Design the link that joins the hip and knee servos of a walking robot's leg, 2,000 a year, right and left together. From a datum midway between the two axes, which are 72 mm apart, the servos lie tail to tail; each case is 36 mm across its two faces and 20 mm deep fore and aft, with pilots for 2 mm screws in the outward face at 16 mm (±7 mm fore and aft) and 9 mm (centre), and in the inward face at 9 mm (±7 mm), mirrored from leg to leg. Forks that turn ±90° and the lead sockets at front and rear begin 26 mm from the datum and must stay free, the servos have to come out without dismantling the link, and each can stall at 1.67 N m.

Both faces of each case have to be held, so the link is a U: two flanges 36.3 mm apart, 0.3 mm more than the case, joined by a web at the front. The open rear lets either servo slide out once its five screws are removed. It is laser-cut and bent twice from 1.5 mm 5052-H32, then anodised.

The outward face changes sides between left and right legs. With one set of holes in each flange, a channel would serve either leg if turned end for end; each flange has the holes for both faces, so that it fits either leg either way up. At 37 mm long it ends 18.5 mm from the datum, 7.5 mm short of the forks and sockets.

The web stands 1 mm off the cases, so the screws alone locate them. That brings the front row of holes within 1.3 mm of the bend, and they are drilled after bending to stay round. The flanges also have a 7 mm hole and two 3 mm holes at mid-length, and the web is scalloped 4.5 mm deep at both ends.

The model, in CadQuery:

```python
"""Thigh channel. The leg runs along y and the rear is +z. The web's front face lies on z = 0, the datum midway between the axes at z = 12.5."""

import cadquery as cq

SIDES = (1, -1)
THIGH = 72
M2_FREE = 2.4
CENTRE_HOLE = 7
SHEET = 1.5
FORK = 36.3  # between the cheeks that hold a servo case
CHANNEL_L, CHANNEL_H, CHANNEL_MID = 37, 22.5, 12.5  # mid: from the web's face to the servos' middle plane
SCALLOP_W, SCALLOP_DEPTH = 28, 4.5
CHANNEL_SPARE = 3
SCREW_Y = 7
NEAR_ROW = 20
FAR_ROW = 27
FACE_SCREWS = [(NEAR_ROW, SCREW_Y), (NEAR_ROW, -SCREW_Y), (FAR_ROW, 0)]
TAIL_SCREWS = [(FAR_ROW, s * SCREW_Y) for s in SIDES]


def u_channel(span, length, height, t):
    """A U of sheet t, span wide outside, with the back of its web on z = 0."""
    outside = (
        cq.Workplane("XY")
        .box(span, length, height, centered=(True, True, False))
        .faces("<Z").edges("|Y").fillet(2 * t)
    )
    inside = (
        cq.Workplane("XY", origin=(0, 0, t))
        .box(span - 2 * t, length, height - t, centered=(True, True, False))
        .faces("<Z").edges("|Y").fillet(t)
    )
    return outside.cut(inside)


CHANNEL_HOLES = [(s * (THIGH / 2 - x), y, M2_FREE) for s in SIDES for x, y in FACE_SCREWS + TAIL_SCREWS]
CHANNEL_HOLES += [(0, s * SCREW_Y, CHANNEL_SPARE) for s in SIDES] + [(0, 0, CENTRE_HOLE)]
SCALLOP_R = (SCALLOP_W**2 / 4 + SCALLOP_DEPTH**2) / (2 * SCALLOP_DEPTH)

channel = u_channel(FORK + 2 * SHEET, CHANNEL_L, CHANNEL_H, SHEET)

# the flanges
channel = channel.edges("|X and >Z").fillet(SHEET)
holes = cq.Workplane("YZ", origin=(0, 0, CHANNEL_MID))
for along, across, d in CHANNEL_HOLES:
    holes = holes.moveTo(along, across).circle(d / 2)
channel = channel.cut(holes.extrude(FORK, both=True))

scallops = (
    cq.Workplane("XY")
    .pushPoints([(0, s * (CHANNEL_L / 2 - SCALLOP_DEPTH + SCALLOP_R)) for s in SIDES])
    .circle(SCALLOP_R)
    .extrude(SHEET)
)
result = channel.cut(scallops)
```
